Where a robot's cables leave the shoulder, a round opening of 146 mm in the cast link arm has to be closed against dust and hosing (IP65). The harness is already in place and connected at both ends, so nothing can be threaded over it. Around the opening's centre the casting has a flat seat of 186 mm diameter with six M5 threads on a 166 mm circle, 60 degrees apart. A split M40 cable gland with a lock nut sits in the middle, and the conduit pulls on it with up to 100 N. Flange sealant is allowed. Two of these parts close one opening; 400 are made a year.

Since the harness can't pass through a hole, the cover must come from both sides. It is a half disc of 184 mm diameter with half of a 40.5 mm gland hole, and the second half is the same piece turned over.

A plain butt joint would leave an open slit. Each half therefore runs 4.5 mm past the middle, and its edge is milled down from 4 to 2 mm. The two laps lie on each other over 9 mm and make up the full 4 mm, with a face for sealant between them. Beside the edge of each lap a gap stays, 0.5 mm wide and 2 mm deep. The lower one runs across the seat from the rim into the opening, and the upper one runs in under the gland, so both must be filled with sealant too.

Each half has three screw holes of 5.5 mm. The nearest ones stand 30 degrees from the joint, so both ends of the lap are held down. The pull of 100 N is small for three M5 screws a side.

S235 sheet is laser-cut, the lap is milled, and paint keeps off rust.

The model, in CadQuery:

```python
"""Shoulder cover. Two of these, one turned over, close round the harness with a half lap."""

import cadquery as cq

CLEAR = {5: 5.5}
COVER = 184
COVER_T = 4
GLAND_M = 40
COVER_LAP = 10


def link_cover(cover):
    return (
        cq.Workplane("XY")
        .circle(cover / 2)
        .extrude(COVER_T)
        .polarArray(cover / 2 - 9, 0, 360, 6)
        .circle(CLEAR[5] / 2)
        .cutThruAll()
    )


gland = cq.Workplane("XY").circle(GLAND_M / 2 + 0.25).extrude(COVER_T)
half = (
    cq.Workplane("XY", origin=(0.5 - COVER_LAP / 2, 0, 0))
    .box(COVER, 2 * COVER, COVER_T, centered=(False, True, False))
)
lap = (
    cq.Workplane("XY", origin=(COVER_LAP / 2 - 9, 0, COVER_T))
    .slot2D(COVER + 24, 18, 90)
    .extrude(-COVER_T / 2)
)

result = link_cover(COVER).cut(gland).intersect(half).cut(lap)
```
